At each end of a beam inside a towed hull we need a stub axle. The hull is clamped round these two axles at a chosen roll angle. That makes two a year.

Datum is the beam's end face. Behind it is an aluminium block, 25 mm deep, with a 16 mm bore and a 5 mm cross hole 12.5 mm in. In front, a split clamp with a 20 mm bore covers 0.3 to 20.3 mm. There is free space for another 10 mm beyond it.

Side force on the keel twists the joint with up to 30 N m, and one axle may have to take it all. In a hard landing each carries 1.6 kN across its axis. The hull must not creep round in the block. The inside of the hull is damp, and the clamp is opened often.

Clamp and block have different bores, so the axle has two diameters, and the shoulder between them seats on the block. The seat is 15.96 mm, an easy fit that can be turned by hand until the cross holes line up. Retaining compound fills the gap, and a 5 mm spring pin carries the torque: 30 N m across 16 mm is 1.9 kN on each shear face.

With the cross hole taken out, the seat sees about 50 MPa in torsion. The landing load, about 10 mm outside the shoulder, adds 41 MPa in bending. Stainless 303 bears both, turns well and keeps a clean surface under a clamp that is often moved.

The seat is 24 mm long, 1 mm short of the block's depth. The journal is 23 mm with a 1 mm chamfer, so its full diameter runs past the clamp. Both diameters are turned in one chucking, which helps to keep the two ends of the roll axis in line.

The part in CadQuery (millimetres):

```python
"""Trunnion."""

import cadquery as cq

END_BLOCK_T = 25
TRUNNION_D = 20
TRUNNION_SEAT = 16
SPRING_PIN_D = 5
SADDLE_T = 20

TRUNNION_PROFILE = [(0, 1 - END_BLOCK_T), (TRUNNION_SEAT / 2 - 0.52, 1 - END_BLOCK_T), (TRUNNION_SEAT / 2 - 0.02, 1.5 - END_BLOCK_T), (TRUNNION_SEAT / 2 - 0.02, 0), (TRUNNION_D / 2, 0),
                    (TRUNNION_D / 2, SADDLE_T + 2), (TRUNNION_D / 2 - 1, SADDLE_T + 3), (0, SADDLE_T + 3)]

spring_pin_hole = (
    cq.Workplane("XZ", origin=(0, 0, -END_BLOCK_T / 2))
    .circle(SPRING_PIN_D / 2)
    .extrude(TRUNNION_D, both=True)
)

trunnion = (
    cq.Workplane("XZ")
    .polyline(TRUNNION_PROFILE)
    .close()
    .revolve(360, (0, 0, 0), (0, 1, 0))
    .cut(spring_pin_hole)
)

result = trunnion
```
